Needed: a seal between the emptying door of a dust bin and its frame. 50,000 a year.

Datum: the door's centreline and the floor on which the robot stands; z up.
- The closed door's inner face stays 2.8 mm from the frame, parallel to it.
- The frame offers these faces: uprights from x 58.5 to 64.5 on both sides (59 to 64 at their heads), a sill from z 13.6 to 15.6, a head from z 63.5 to 69.5.
- The door is 125.5 mm wide and ends at z 69.2.
- The seal has room on it from z 12.4, where the hinge's arms end, to z 68, where two stops on the frame begin. They let suction draw the door at most 0.3 mm further in.
- The fan inside pulls up to 1,600 Pa and draws the door inward.
- A small plastic catch holds the door against the seal, so the seal may push with 20 N at most.
- It stays on the door during emptying and meets fine dust.

The limit is the catch, so the seal must be soft. Open-cell foam presses with about 10 kPa when squeezed by a quarter. A strip 4 mm wide round the frame has 1,377 mm² and pushes with about 14 N.

The free thickness is 4 mm. At a gap of 2.8 it is squeezed by 30%, so it still seals if the door sits a few tenths proud. Suction only presses it harder.

The frame measures 125.2 x 54.9 mm outside. Its sides lie on the uprights, but for 0.4 mm of their width at the top. The lower strip runs from z 12.6 to 16.6 and overlaps the narrow sill by 1 mm above and below, so a small error in gluing doesn't open a leak.

One die stroke cuts it as a closed ring, with no joint to leak at a corner.

CAD program (CadQuery, mm):

```python
"""Door gasket, drawn lying flat: x runs across the door, y is the height over the floor, and z goes through the foam."""

import cadquery as cq

FOAM = 4.0
BIN_TOP = 69.5
DOOR_X = 63.0
SILL_Z = 13.6


def oblong(x0, x1, y0, y1, r, thickness):
    return (
        cq.Workplane("XY", origin=((x0 + x1) / 2, (y0 + y1) / 2, 0))
        .rect(x1 - x0, y1 - y0)
        .extrude(thickness)
        .edges("|Z")
        .fillet(r)
    )


def gasket_frame(x, z0, z1, wide, thickness):
    outer = oblong(-x, x, z0, z1, 1, thickness)
    return outer.cut(oblong(wide - x, x - wide, z0 + wide, z1 - wide, 1, thickness))


DOOR_GASKET = (DOOR_X - 0.4, SILL_Z - 1, BIN_TOP - 2, FOAM)
thickness = FOAM

result = gasket_frame(*DOOR_GASKET, thickness)
```
